In a 3D printer's hot end, 1.75 mm filament passes from a cooled heat sink into a heater block at 270 °C. This part joins the two and must carry little heat between them. Heights are from the sink's underside.

- Sink, at about 50 °C: a hole threaded M7 x 1 up to 11.5 mm, then 6 mm plain, with its floor at 14 mm. Above that a 4.2 mm bore brings the feed tube.
- The feed tube, PTFE, 4 mm outside and 2 mm inside, ends in this part. It must stay in the cooled zone.
- The block's top is at -2.15 mm, with an M6 x 1 hole. The nozzle's flat end, with a 2 mm bore, comes up to -6.85 mm and must seal against this part.
- The nozzle's height must repeat without adjustment.
- The heater gives 30 W; at most 10 W may leak into the sink.
- Quantity: 3,000 a year.

Heat leaks through the bare neck between sink and block, so that is where metal is saved. The neck is 3 mm outside and 2 mm inside, 2.15 mm long. In stainless steel it passes 0.016 W/mm K x 3.9 mm² x 220 K / 2.15 mm = 6.4 W. A 4 mm neck would pass 15 W. Type 303 conducts poorly and turns well.

The M6 end is 4.7 mm long and meets the nozzle face to face, which makes the seal. The cold end is 14 mm long: an M7 thread, then a plain nose of 5.7 mm. Screwed tight, the nose bears on the floor of the sink's hole, and that fixes the nozzle's height.

The nose has a socket for the feed tube, 4.1 mm wide and 4 mm deep. The tube so ends 10 mm above the neck, inside the cooled sink. A 60° entry below it leads the filament into the 2 mm bore. On the lathe the thin neck is cut last.

The part in CadQuery (millimetres):

```python
"""Heat break. From its hot end upward. Its nose bears on the floor of the sink's hole and takes the end of the feed tube."""

import cadquery as cq

THREAD_CHAMFER = 0.6
MELT_BORE = 2
HOT_THREAD = 6
COLD_THREAD = 7
BREAK_COLD, BREAK_NECK, BREAK_NECK_D, BREAK_HOT = 14, 2.15, 3, 4.7  # the sink's hole is BREAK_COLD deep: the break is screwed tight on its floor
BREAK_L = BREAK_HOT + BREAK_NECK + BREAK_COLD
BREAK_NOSE_D, BREAK_NOSE_L, TUBE_SOCKET_D, TUBE_SOCKET_L, ENTRY_D, ENTRY_L = 5.7, 3.5, 4.1, 4, 2.8, 0.7  # plain nose, the feed tube's socket, and a 60 degree entry

cold = (
    cq.Workplane("XY", origin=(0, 0, BREAK_HOT + BREAK_NECK))
    .circle(COLD_THREAD / 2)
    .extrude(BREAK_COLD - BREAK_NOSE_L)
    .edges("%CIRCLE")
    .chamfer(THREAD_CHAMFER)
)
entry = cq.Solid.makeCone(
    MELT_BORE / 2, ENTRY_D / 2, ENTRY_L, pnt=cq.Vector(0, 0, BREAK_L - TUBE_SOCKET_L - ENTRY_L)
)

throat = (
    cq.Workplane("XY")
    .circle(HOT_THREAD / 2)
    .extrude(BREAK_HOT)
    .faces("<Z")
    .edges()
    .chamfer(THREAD_CHAMFER)
    .faces(">Z")
    .workplane()
    .circle(BREAK_NECK_D / 2)
    .extrude(BREAK_NECK)
    .union(cold)
    .faces(">Z")
    .workplane()
    .circle(BREAK_NOSE_D / 2)
    .extrude(BREAK_NOSE_L)
    .faces(">Z")
    .workplane()
    .cboreHole(MELT_BORE, TUBE_SOCKET_D, TUBE_SOCKET_L)
    .cut(cq.Workplane(obj=entry))
)

result = throat
```
